While a sequencing gel sets, a comb between its glass plates forms the sample wells. Then it is pulled out by hand. Please design it.

The wells must suit a multichannel pipette with tips 9 mm apart, and hold 96 samples and a few markers in one row.

Take heights from the top of the plates. The gel's top is 20 mm down and the gel is 190 mm high, of which at least 160 mm must remain below the wells. The gap between the plates is 1.05 mm. At each side it is filled by a spacer 12 mm wide, level with the plates' top, with 316 mm between the two. The inner plate has a notch 308 mm wide above the gel, with a 4 mm radius in each lower corner, and all wells must open into it. The plates are 340 mm wide.

Suction holds the comb with 2 to 10 N by estimate. It is rinsed with detergent and water and used again. Each cell has two combs: 600 a year.

With wells 3 mm apart, every third one meets a pipette tip. I take 102 teeth, for 96 samples and six markers. They span 102 x 3 - 1 = 305 mm, inside the 308 mm notch. In its rounded corners the glass stands up to 0.9 mm above the gel in front of the two end wells, which open into the notch over it.

Each tooth is 2 mm wide with a 1 mm gap, which becomes the gel wall between two wells. The gap is as wide as the cutter and has a round end. The teeth reach 10 mm into the gel, so a well holds about 2 x 1 x 10 = 20 µl and 180 mm of run remains.

The comb is routed from 1 mm polycarbonate sheet. At exactly 1 mm that leaves 0.05 mm of play between the plates. But sheet can come 5% or more too thick, which takes up all the play, so it must be gauged first, and only sheet of 0.95 to 1.02 mm used. Polycarbonate is tough enough for thin teeth that are pulled out again and again.

The back is 340 mm wide. Its shoulders rest on the spacers and set the depth of the wells without measuring. It stands 12 mm above the glass, to give the fingers a grip against the suction. The inside corners under the shoulders have a 2 mm radius.

The model, in FreeCAD:

```python
"""Comb. Origin on the shoulders, which rest on the spacers and set the wells' depth; it is pulled before loading."""

import FreeCAD as App
import Part
from FreeCAD import Vector

GEL_W = 316
GEL_T = 1
SPACER_W = 12
GLASS_W = GEL_W + 2 * SPACER_W
NOTCH_H = 20
TEETH, TOOTH_PITCH, TOOTH_GAP, TOOTH_L = 102, 3, 1, 10  # every third well takes a tip at 9 mm pitch
COMB_W, COMB_BACK = TEETH * TOOTH_PITCH - TOOTH_GAP, 12  # the back stands above the glass for the fingers


def comb_blank():
    back = Part.makeBox(GLASS_W, COMB_BACK, GEL_T, Vector(-GLASS_W / 2, 0, 0))
    corners = [e for e in back.Edges if e.BoundBox.ZLength > GEL_T / 2]
    back = back.makeFillet(1, corners)
    blade = Part.makeBox(COMB_W, NOTCH_H + TOOTH_L, GEL_T, Vector(-COMB_W / 2, -NOTCH_H - TOOTH_L, 0))
    blank = back.fuse(blade).removeSplitter().Solids[0]
    shoulders = [
        e for e in blank.Edges
        if e.BoundBox.ZLength > GEL_T / 2
        and abs(abs(e.CenterOfMass.x) - COMB_W / 2) + abs(e.CenterOfMass.y) < 0.1
    ]
    return blank.makeFillet(2, shoulders)


def tooth_gap():
    r = TOOTH_GAP / 2
    top = -NOTCH_H - r
    bottom = -NOTCH_H - 2 * TOOTH_L
    left, right = Vector(-r, top, 0), Vector(r, top, 0)
    sides = Part.makePolygon([left, Vector(-r, bottom, 0), Vector(r, bottom, 0), right])
    end = Part.Arc(right, Vector(0, -NOTCH_H, 0), left).toShape()
    return Part.Face(Part.Wire(sides.Edges + [end])).extrude(Vector(0, 0, GEL_T))


gap = tooth_gap()
gaps = [gap.translated(Vector((i - (TEETH - 2) / 2) * TOOTH_PITCH, 0, 0)) for i in range(TEETH - 1)]

result = comb_blank().cut(gaps)
Part.show(result)
```
